The controller of a gripper reads the motor's angle from a magnet on the rear shaft. The magnet needs a carrier. Distances run from the motor's rear face, along the shaft.

- The shaft is 5 mm across and stands out 4.5 mm.
- The magnet is a disc, 6 x 2.5 mm, magnetised across its diameter.
- The sensor chip's face lies at 8.3 mm and wants the magnet about 1 mm away.
- The magnet must run true to the shaft, and the carrier must not bend its field.
- Spacers on a 31 mm square surround the shaft.
- The carrier must not rub on the motor's face.
- Motion is 149° back and forth, at up to 95 rpm, with negligible load.
- 500 a year, in dry air inside a closed housing.

Brass doesn't conduct the magnet's field, and it turns quickly. Shaft bore and magnet seat are cut in one chucking, which keeps the magnet true to the shaft.

The length follows from the two gaps. The holder starts 0.5 mm from the motor and is 6.8 mm long, so the magnet's face lies at 7.3 mm, 1 mm from the chip. The seat is 2.5 mm deep and leaves the magnet flush. Behind it the bore takes 4 mm of shaft, whose end stops 0.3 mm short of the magnet. The magnet therefore rests on the seat's shoulder, not on the shaft.

Bore and seat are 5.05 and 6.05 mm, leaving 0.05 mm on the diameter for adhesive. The outside is 9 mm, which gives a wall of about 1.5 mm round the magnet and stays far from the spacers. Chamfers of 0.3 mm ease shaft and magnet in.

The model, in build123d:

```python
"""Magnet holder: z = 0 is the magnet's end, 7.3 mm from the motor's rear face, and z runs towards the motor."""

from build123d import *

BASE = (Align.CENTER, Align.CENTER, Align.MIN)
LEAD_IN = 0.3
SHAFT_D = 5
BOND_GAP = 0.05  # on the diameter, for retaining compound
MAGNET_D, MAGNET_H = 6, 2.5
HOLDER_D = 9
HOLDER_L = 6.8

with BuildPart() as holder:
    Cylinder(HOLDER_D / 2, HOLDER_L, align=BASE)
    with Locations(Rotation(180, 0, 0)):
        CounterBoreHole((SHAFT_D + BOND_GAP) / 2, (MAGNET_D + BOND_GAP) / 2, MAGNET_H)
    rims = holder.edges().filter_by(GeomType.CIRCLE).group_by(Axis.Z)
    chamfer(rims[0] + rims[-1], LEAD_IN)

result = holder.part
```
